Design the fixed half of a robot hand's wrist joint. Datum: the joint's centre; x along its first axis, z up; mm.

- Two flanged F624 bearings (13 x 5, flange 15 x 1) lie on the x axis. Their inner rings clamp on a cross 25 wide, and their flanges face outward. The clamping screws' heads end at x = ±19.3.
- The mounting plate is at z = -37: M3 threads at (±6.5, ±5), and 3 mm dowels standing 3.5 proud at (±15.5, 0).
- The moving half sweeps to 20.6 below the x axis, and leaves the supports a width of 17.6 in y, round at the top.
- Four flexible tubes of 1.6 mm come in from each side along x, about 15 above the plate, and go up through the middle.
- Adjusters surround it on the plate: stay within a 50 mm circle.
- Each bearing presses down with up to 240 N, and up to 200 N acts sideways at the centre, most of it from the slant of the cords that move the hand.
- 200 a year are needed, for dry rooms.

The bearings must share one axis and the load must go straight down to the plate, which suggests two arms on a common foot. One piece of 7075-T6 is milled to its outline from the side, and both bearing seats are bored in one pass.

The arms stand 25.4 mm apart, 0.2 mm clear of the cross on each side. At the bearings they are 3.8 mm thick, so that each flange lands on the outer face. Below the bearings they thicken to 7.3 mm.

A round window of 11 mm in each arm, centred 15 mm above the plate, lets the four tubes in. It leaves two strips of 2.5 x 7.3 mm: 240 / 36.5 = 7 MPa, to which the side load, shared by the two arms, adds about 50 and the bearing's 1.75 mm offset from the strips about 9. That is low for this alloy.

The foot is 4 mm thick, with four clearance holes and two dowel holes of 3.02 mm. Inner corners have a radius of 3.2 mm. The top is rounded about the bearing axis, leaving 1.5 mm round each seat.

The model, in CadQuery:

```python
"""Wrist fork."""

import cadquery as cq

MID_Z = 107  # a height in the whole hand, as WRIST_Z is; the sizes named _H count from it
WINDOW_H = 12.5
MIDDLE_PLATE = 5
END_PLATE = 4.5
TIE_LENGTH = 68
DOWEL = (3, 8)
DOWEL_PLAY = 0.02
FORK_DOWEL_X = 15.5
CLEARANCE_HOLE = {2: 2.4, 2.5: 2.9, 3: 3.4, 4: 4.5, 6: 6.6}
WRIST_Z = 234
BEARING_D = 13
WRIST_SEAT_D = BEARING_D - 0.01
ARM_INSIDE, ARM_SEAT, ARM_STEP, ARM_ROOT_R = 12.7, 16.5, 11, 3.2
FORK_WIDTH, FORK_OUTSIDE, FORK_FOOT, FORK_SCREW_AT, FORK_WINDOW_D, FORK_WINDOW_Z = 16, 20, 4, (6.5, 5), 11, 15
TIE_H = WINDOW_H + MIDDLE_PLATE
END_PLATE_H = TIE_H + TIE_LENGTH
TOP_Z = MID_Z + END_PLATE_H + END_PLATE
DOWEL_OUT = DOWEL[1] - END_PLATE


def corners(x, y):
    return [(sx * x, sy * y) for sx in (-1, 1) for sy in (-1, 1)]


def fork_outline():
    """Two arms on a foot, seen from -y."""
    root = WRIST_Z - TOP_Z
    floor, end = root - FORK_FOOT, FORK_WIDTH / 2
    half = [(FORK_OUTSIDE, -root), (FORK_OUTSIDE, -ARM_STEP), (ARM_SEAT, -ARM_STEP), (ARM_SEAT, end), (ARM_INSIDE, end), (ARM_INSIDE, -floor)]
    return cq.Workplane("XZ").polyline(half + [(-x, y) for x, y in half[::-1]]).close()


bottom = TOP_Z - WRIST_Z

# the inner corners on the foot and the outer ones at the arm steps
arm_roots = cq.selectors.BoxSelector(
    (-ARM_SEAT - 1, -1, bottom + FORK_FOOT - 1),
    (ARM_SEAT + 1, 1, -ARM_STEP + 1),
)
side_profile = (
    cq.Workplane("YZ")
    .moveTo(-FORK_WIDTH / 2, bottom)
    .lineTo(FORK_WIDTH / 2, bottom)
    .lineTo(FORK_WIDTH / 2, 0)
    .threePointArc((0, FORK_WIDTH / 2), (-FORK_WIDTH / 2, 0))
    .close()
    .moveTo(0, 0)
    .circle(WRIST_SEAT_D / 2)
    .moveTo(0, bottom + FORK_WINDOW_Z)  # four flexible tubes come in here on each side
    .circle(FORK_WINDOW_D / 2)
    .extrude(FORK_OUTSIDE + 1, both=True)
)
screw_holes = (
    cq.Workplane("XY", origin=(0, 0, bottom))
    .pushPoints(corners(*FORK_SCREW_AT))
    .circle(CLEARANCE_HOLE[3] / 2)
    .extrude(FORK_FOOT)
)
dowel_holes = (
    cq.Workplane("XY", origin=(0, 0, bottom))
    .pushPoints([(-FORK_DOWEL_X, 0), (FORK_DOWEL_X, 0)])
    .circle((DOWEL[0] + DOWEL_PLAY) / 2)
    .extrude(DOWEL_OUT + 1)
)

fork = (
    fork_outline()
    .extrude(FORK_WIDTH / 2, both=True)
    .edges("|Y")
    .edges(arm_roots)
    .fillet(ARM_ROOT_R)
    .intersect(side_profile)
    .cut(screw_holes)
    .cut(dowel_holes)
)

result = fork
```
